- Carries and drives one corner of a toy car. Distances are from the car's centre, along the axle.
- Tyre: a soft rubber ring of 5 mm cord, 59 mm outside and 49 mm inside when free, centred at 50.5 mm. It must stay on without glue.
- Axle: steel hexagon, 2.6 mm across flats, ending at 51.5 mm. A groove 2.2 mm in diameter and 1 mm wide starts 1.5 mm from its end.
- The hub's inner end must stop at 44 mm, where it traps the next part on the axle.
- A child presses the wheel on by hand, without a gauge.
- Nothing may stand beyond 57.5 mm, as the car is 115 mm wide.
- Loads: 23 N on the tyre, and 0.3 N m when the car is pushed.
- Quantity: 400,000 a year.

Pressing the wheel on without a gauge shapes the hub. Its hexagonal bore is blind and 7.5 mm deep, so when the axle meets the floor the hub's end lies at 44 mm. The flats carry the torque. Three small ribs stand 0.1 mm into the shaft's flats, grip it, and settle into its groove.

The tyre's seat is 50 mm in diameter and stretches the ring by 2%. Six tabs outside and six inside take turns round the rim, stand 1.5 mm above the seat and leave 4.4 mm between them for the 5 mm cord.

I mould it in ABS. Six spokes, 1.8 mm thick, each have a 1.4 mm rib behind them that runs from the rim to the 6 mm hub and stiffens both. The centre ring with its fins ends 57 mm from the car's centre.

The part in build123d (millimetres):

```python
"""Road wheel. z points outward along the axle, and z = 0 lies 50.5 mm from the car's centre."""

import math
from build123d import *

DRAFT, ROUND_DRAFT = 0.6, 1
LEAD_IN = 0.3
WHEEL_X = 50.5
HEX_AF = 2.6  # drawn hexagon bar, 3 over its corners
HEX_BORE = HEX_AF + 0.05  # clears the bar's flats; the crush ribs take up the play
CRUSH, CRUSH_RIB_D = 0.1, 0.8  # three ribs in each wheel's hub stand this far into the shaft's flats
SHAFT_L = 103
RIB_T = 1.4
RIM_R, RIM_T, RIM_HALF, DISC_T = 25, 1.7, 3.2, 1.8
TAB_R, TAB_T, TAB_W, INNER_TAB_ANGLE = 26.5, 1, 6.5, 30
SPOKES, SPOKE_W, WINDOW_R = 6, 6.5, (12.5, 20.8)
WHEEL_HUB_D, HUB_END_X = 6, 44
HEX_TURN = 12  # of the bore against the spokes
CROWN_RING, OUTER_RING, FIN_H = (3.3, 4.5, 2.4), (6.8, 8, 0.7), 3.3  # inner radius, outer radius, height
DIMPLE_R, DIMPLE_D, WHEEL_EDGE = 21.5, 1.6, 0.4
BASE = (Align.CENTER, Align.CENTER, Align.MIN)
TOP = (Align.CENTER, Align.CENTER, Align.MAX)


def polar(radius, degrees):
    return radius * math.cos(math.radians(degrees)), radius * math.sin(math.radians(degrees))


def outline(points, radius=0):
    with BuildSketch() as shape:
        with BuildLine():
            Polyline(*points, close=True)
        make_face()
        if radius:
            fillet(shape.vertices(), radius)
    face = shape.sketch.face()
    return face if face.normal_at().Z > 0 else -face


def oblong(x0, x1, y0, y1, radius=0):
    return outline([(x0, y0), (x1, y0), (x1, y1), (x0, y1)], radius)


def drafted(face, z0, z1, angle=DRAFT):
    """A prism that narrows from z0 to z1."""
    with BuildPart() as prism:
        start = Pos(0, 0, z0) * face
        extrude(start if z1 > z0 else -start, abs(z1 - z0), taper=angle)
    return prism.part


def boss(diameter, z0, z1, x=0, y=0):
    """A round post that narrows from z0 to z1."""
    with BuildPart() as post:
        with Locations(Location((x, y, z0), (0 if z1 > z0 else 180, 0, 0))):
            Cone(diameter / 2, diameter / 2 - abs(z1 - z0) * math.tan(math.radians(ROUND_DRAFT)), abs(z1 - z0), align=BASE)
    return post.part


def bore(diameter, z0, z1, lead_ins=(), hexagon=False):
    """The room of a round or hexagonal hole along z, with a lead-in at the ends named."""
    with BuildPart() as room:
        with BuildSketch(Plane.XY.offset(z0)):
            RegularPolygon(diameter / 2, 6, major_radius=False) if hexagon else Circle(diameter / 2)
        extrude(amount=z1 - z0)
        mouth = diameter / 2 + LEAD_IN + 0.15 * hexagon
        depth = mouth - diameter / 2 + 0.05
        for z in lead_ins:
            with Locations(Location((0, 0, z), (0 if z == min(z0, z1) else 180, 0, 0))):
                Cone(mouth, mouth - depth, depth, align=BASE)
    return room.part


def hub_bore(z0, z1, lead_ins):
    """The room of a wheel's blind hexagon: its flats carry the torque, three crush ribs grip the shaft, and its floor is the stop."""
    with BuildPart() as room:
        add(bore(HEX_BORE, z0, z1, hexagon=True))
        with Locations((0, 0, z0)):
            with PolarLocations(HEX_AF / 2 - CRUSH + CRUSH_RIB_D / 2, 3, 90):
                Cylinder(CRUSH_RIB_D / 2, z1 - z0, align=BASE, mode=Mode.SUBTRACT)
        mouth, throat = HEX_BORE / 2 + 1.5 * LEAD_IN, HEX_AF / 2 - 2 * CRUSH
        for z in lead_ins:
            with Locations(Location((0, 0, z), (0 if z == z0 else 180, 0, 0))):
                Cone(mouth, throat, mouth - throat, align=BASE)
    return room.part


def sector(r0, r1, angle):
    with BuildSketch() as shape:
        Circle(r1)
        Circle(r0, mode=Mode.SUBTRACT)
        add(outline([(0, 0), polar(3 * r1, -angle / 2), polar(3 * r1, angle / 2)]), mode=Mode.INTERSECT)
    return shape.sketch


hub_end, floor = HUB_END_X - WHEEL_X, RIM_HALF - DISC_T
with BuildSketch() as window:
    apex = SPOKE_W / 2 / math.sin(math.pi / SPOKES)
    add(outline([(apex, 0), *[(apex + x, y) for x, y in (polar(RIM_R, -180 / SPOKES), polar(RIM_R, 180 / SPOKES))]]))
    Circle(WINDOW_R[1], mode=Mode.INTERSECT)
    add(oblong(0, WINDOW_R[0], -RIM_R, RIM_R), mode=Mode.SUBTRACT)
    fillet(window.vertices(), 1)
with BuildPart() as rib:
    with BuildSketch(Plane.XZ):
        add(outline([(2, floor + 0.5), (2, hub_end + 0.5), (WHEEL_HUB_D / 2 + 1, hub_end + 0.5), (RIM_R - 1, floor - 1.5), (RIM_R - 1, floor + 0.5)]))
    extrude(amount=RIB_T, both=True)
    add(drafted(oblong(0, RIM_R, -RIB_T / 2, RIB_T / 2), floor + 0.5, hub_end), mode=Mode.INTERSECT)
with BuildPart() as fin:
    with BuildSketch(Plane.XZ):
        add(outline([(1.2, RIM_HALF - 0.5), (OUTER_RING[1], RIM_HALF - 0.5), (OUTER_RING[1], RIM_HALF + 1), (CROWN_RING[1], RIM_HALF + FIN_H), (1.6, RIM_HALF + FIN_H)]))
    extrude(amount=0.6, both=True)
with BuildPart() as part:
    with Locations((0, 0, RIM_HALF)):
        Cylinder(RIM_R, 2 * RIM_HALF, align=TOP)
    add(boss(2 * (RIM_R - RIM_T), -RIM_HALF, floor), mode=Mode.SUBTRACT)
    with BuildSketch(Plane.XY.offset(floor)):
        with PolarLocations(0, SPOKES, 180 / SPOKES):
            add(window.sketch)
    extrude(amount=DISC_T, mode=Mode.SUBTRACT)
    fillet(part.edges().group_by(Axis.Z)[-1], WHEEL_EDGE)
    with BuildSketch(Plane.XY.offset(RIM_HALF)):  # tabs outside and inside take turns, and hold the tyre between them
        with PolarLocations(0, SPOKES):
            add(sector(RIM_R - 1, TAB_R, math.degrees(TAB_W / TAB_R)))
    extrude(amount=-TAB_T)
    with BuildSketch(Plane.XY.offset(-RIM_HALF)):
        with PolarLocations(0, SPOKES, 180 / SPOKES):
            add(sector(RIM_R - 1, TAB_R, INNER_TAB_ANGLE))
    extrude(amount=TAB_T)
    add(boss(WHEEL_HUB_D, floor + 0.5, hub_end))
    with PolarLocations(0, SPOKES):
        add(rib.part)
    with BuildSketch(Plane.XY.offset(RIM_HALF)):
        Circle(CROWN_RING[1])
        Circle(CROWN_RING[0], mode=Mode.SUBTRACT)
    extrude(amount=CROWN_RING[2])
    fillet(part.edges().group_by(Axis.Z)[-1], WHEEL_EDGE)
    with BuildSketch(Plane.XY.offset(RIM_HALF)):
        with PolarLocations(0, 3, 60):
            add(sector(*OUTER_RING[:2], 75))
    extrude(amount=OUTER_RING[2])
    fillet(part.edges(Select.LAST).group_by(Axis.Z)[-1], WHEEL_EDGE)
    with PolarLocations(0, 3):
        add(fin.part)
    with BuildSketch(Plane.XY.offset(RIM_HALF)):
        with PolarLocations(DIMPLE_R, SPOKES):
            Circle(DIMPLE_D / 2)
    extrude(amount=-0.2, mode=Mode.SUBTRACT)
    with Locations(Rot(0, 0, HEX_TURN)):
        add(hub_bore(hub_end, SHAFT_L / 2 - WHEEL_X, (hub_end,)), mode=Mode.SUBTRACT)

result = part.part
```
